This disc carries the next link on a large joint's gear. Datum: its face on the link; z toward the gear.

- Gear: 85 mm ring at z = 4; sixteen M4 at radius 38.5, from 11.25°. Grease stays inside.
- Link: 116 mm across, recess 112 × 2 mm. At radius 51, M4 threads at 30 to 150° and 210 to 330°, every 30°; a 4 mm dowel at 180° sets the zero. Inside, a 93 mm bore.
- The link's hexagon screws (washers 8 × 0.8 mm) stay in their threads when it comes off. A spanner 4 mm thick enters sideways, through 4.3 mm above z = 2.2.
- On two joints a radial M3 at 0°, z = -6, reaches in to radius 41.7, to stop any loosening twist.
- Seal: runs at z = 2.2, radii 55.6 to 57.7.
- Centre: 17.92 mm tube from z = -1 up.

Worst torque 233 N m. IP54. 4,500 a year.

The screws must stay in place, so the flange gets ten keyholes. Each 8.5 mm eye passes over a screw, and a 9° twist brings the 4.5 mm slot under its washer. A slot for the dowel ends where the joint's zero lies.

The spanner has only 0.3 mm to spare, so the washers lie in a track 0.8 mm deep, flush with the face. That leaves 3.4 mm of metal under them. Ten M4 at about 5 kN each hold 380 N m by friction at 0.15, against 233.

A collar, 92 mm across with a 3 mm wall, reaches down to z = -9. The radial screw enters a hole in it, so the flange can't twist back.

I turn it from 6061, mill the keyholes and anodise it, which hardens the face that the seal runs on. A thin lip centres the gear's ring, an O-ring groove holds the grease, and a 5 mm deep seat takes the tube with room for glue.

CAD program (CadQuery, mm):

```python
"""Large output flange. Its face on the link lies at z = -65.35 here, not at 0; z runs toward the gear."""

from math import cos, degrees, radians, sin
import cadquery as cq

LEAD, BREAK = 0.5, 0.3  # lead-in chamfer, broken edge
PILOT = 0.05
BOND = 0.05
CLEARANCE = {2.5: 2.7, 3: 3.4, 4: 4.5}
WASHER = {3: (6, 0.6), 4: (8, 0.8)}
DOWEL = 4
DOWEL_ANGLE = 180

r = 58  # barrel and port
out = 65.35  # to the output's face
edge = 2.2  # the bright edge of the output flange
screw = 4
port_screw_r = 51
port_side_screws = 5  # on each side of a port
port_screw_pitch = 30  # degrees
eye = 8.5  # of a keyhole
twist = 9  # degrees from a keyhole's eye to its end
spline_r = 42.5
spline_screw_r = 38.5
spline_screws = 16
spline_seal = 67  # O-ring bore
tube_r = 9  # wire tube

PEDESTAL, SPIGOT, PORT_LIP = 4, 2, 2  # output flange and the recess that takes it
GEAR_LIP = 1.5  # wall of the flange's pilot on the toothed ring
COLLAR_R, COLLAR_WALL, COLLAR_DEPTH, LOCK_HOLE = 46, 3, 9, 3.2  # under the large flange
LOCK_DEPTH = 6
CORD, GROOVE_WIDTH, GROOVE_DEPTH = 1, 1.5, 0.8  # O-rings
TUBE_WALL = 1
TUBE_SEAT = 5
TUBE_PLAY = 0.04

recess_r = r - PORT_LIP
journal_r = tube_r - TUBE_PLAY
port_angles = [side + (k - (port_side_screws - 1) / 2) * port_screw_pitch for side in (90, 270) for k in range(port_side_screws)]
z_face = -out
z_washers = z_face + edge - WASHER[screw][1]
z_gear = z_face + PEDESTAL
z_tube = z_gear - TUBE_SEAT


def polar(r, angle):
    return r * cos(radians(angle)), r * sin(radians(angle))


def corners(profile):
    """The points of a closed profile; a third number chamfers that corner."""
    points = []
    for before, (r, z, *edge), after in zip([profile[-1], *profile], profile, [*profile[1:], profile[0]]):
        if not edge:
            points.append((r, z))
            continue
        for other in (before, after):
            step = cq.Vector(other[0] - r, other[1] - z, 0).normalized() * edge[0]
            points.append((r + step.x, z + step.y))
    return points


def turned(profile):
    """The solid of a profile of (radius, z), revolved about the axis."""
    return cq.Workplane("XZ").polyline(corners(profile)).close().revolve(360, (0, 0, 0), (0, 1, 0))


def ring_profile(inner, outer, low, high):
    return [(inner, low), (outer, low), (outer, high), (inner, high)]


def seal_groove(bore, z):
    middle = (bore + CORD) / 2
    return turned(ring_profile(middle - GROOVE_WIDTH / 2, middle + GROOVE_WIDTH / 2, z, z + GROOVE_DEPTH))


def output_flange_profile():
    under, top, lip = z_face - SPIGOT, z_face + edge, z_gear + 2
    mouth, end, seat = tube_r - TUBE_WALL, z_face - COLLAR_DEPTH, journal_r + BOND
    return [
        (mouth, under, 0.8),
        (COLLAR_R - COLLAR_WALL, under),
        (COLLAR_R - COLLAR_WALL, end, BREAK),
        (COLLAR_R, end, LEAD),
        (COLLAR_R, under),
        (recess_r - PILOT, under, LEAD),
        (recess_r - PILOT, z_face),
        (r, z_face, BREAK),
        (r, top),
        (spline_r + GEAR_LIP, top),
        (spline_r + GEAR_LIP, lip, BREAK),
        (spline_r, lip, LEAD),
        (spline_r, z_gear),
        (seat, z_gear, BREAK),
        (seat, z_tube),
        (mouth, z_tube),
    ]


def arc_slot(start, end, width):
    """A slot along the circle of the port screws, through the flange; the angles are those of its two centres."""
    inner, outer, middle = port_screw_r - width / 2, port_screw_r + width / 2, (start + end) / 2

    def tip(angle, side):
        x, y = polar(port_screw_r, angle)
        dx, dy = polar(width / 2, angle + side)
        return x + dx, y + dy

    return (
        cq.Workplane("XY", origin=(0, 0, z_face - SPIGOT))
        .moveTo(*polar(inner, start))
        .threePointArc(polar(inner, middle), polar(inner, end))
        .threePointArc(tip(end, 90), polar(outer, end))
        .threePointArc(polar(outer, middle), polar(outer, start))
        .threePointArc(tip(start, -90), polar(inner, start))
        .close()
        .extrude(SPIGOT + edge)
    )


def keyholes():
    """They pass over the screws in a port and twist under their heads."""
    holes = (
        cq.Workplane("XY", origin=(0, 0, z_face - SPIGOT))
        .pushPoints([polar(port_screw_r, angle + twist) for angle in port_angles])
        .circle(eye / 2)
        .extrude(SPIGOT + edge)
    )
    for angle in port_angles:
        holes = holes.union(arc_slot(angle, angle + twist, CLEARANCE[screw]))
    return holes


def washer_track():
    """The joint screws' washers lie sunk in it, which leaves the whole gap under the housing to the spanner."""
    return turned(ring_profile(spline_r + GEAR_LIP, port_screw_r + eye / 2 + 0.1, z_washers, z_face + edge))


def stop_slot():
    """The angles of its two centres: the end of this slot meets the dowel and so sets the joint's zero."""
    return DOWEL_ANGLE + degrees((CLEARANCE[DOWEL] - DOWEL) / 2 / port_screw_r), DOWEL_ANGLE + twist


spline_holes = (
    cq.Workplane("XY", origin=(0, 0, z_gear))
    .polarArray(spline_screw_r, 180 / spline_screws, 360, spline_screws)
    .circle(CLEARANCE[screw] / 2)
    .extrude(-(PEDESTAL + SPIGOT))
)
lock_hole = (
    cq.Workplane("YZ", origin=(COLLAR_R, 0, z_face - LOCK_DEPTH))
    .circle(LOCK_HOLE / 2)
    .extrude(-2 * COLLAR_WALL)
)

result = (
    turned(output_flange_profile())
    .cut(seal_groove(spline_seal, z_gear - GROOVE_DEPTH))
    .cut(spline_holes)
    .cut(washer_track())
    .cut(keyholes())
    .cut(arc_slot(*stop_slot(), CLEARANCE[DOWEL]))
    .cut(lock_hole)
)
```
